- The lower of two bars on which a lift truck's forks hang.
- Fork mounting to ISO 2328 class 2: the bar is 16 mm thick, and its bottom edge is 407 mm below the upper bar's top. The forks' lower hooks reach up 11.5 mm behind that edge, where the lowest 13 mm must stay free.
- Forks are 100 mm wide. Their centres can be set from 130 to 380 mm either side of the carriage's centre.
- A 20 mm thick steel bar backs this one above the hooks; it can be welded to.
- Each fork presses back with about 16 kN, normally 330 mm from the centre. Slide pads behind the backing bar take the thrust 238 mm from the centre; the carriage shifts 50 mm either way over them.
- Forks are slid along by hand.
- Warehouse use, 60 a year.

Forks must slide along this bar, so it is a plain rectangle with no notches: 880 x 80 x 16 mm, cut from S355 plate.

The length follows from the outermost fork position: 380 + 50 = 430 mm, and the bar ends at 440. Of the 80 mm height, the lowest 13 mm is the free lip for the hooks. The other 67 mm is backed, and gives the fork's heel a broad face to press on.

The bar isn't meant to carry the thrust alone. With the carriage shifted and the forks at their widest, a fork can press 380 - 238 + 50 = 192 mm outside a slide pad: 16 kN x 192 mm = 3.1 kN m. Welded to its backing, the section is 36 mm thick and 67 mm high, and sees about 212 MPa. The 16 mm bar by itself, 80 mm high, would see 16 kN x 192 mm / 3,413 mm³ = 900 MPa and yield.

The part in CadQuery (millimetres):

```python
"""Lower fork bar."""

import cadquery as cq

FACE_X = (1384, 1400)
BAR_H = 80
CARRIAGE_HALF = 440


def span(pair):
    return pair[1] - pair[0]


result = cq.Workplane("XY").box(
    span(FACE_X), 2 * CARRIAGE_HALF, BAR_H, centered=(False, True, False)
)
```
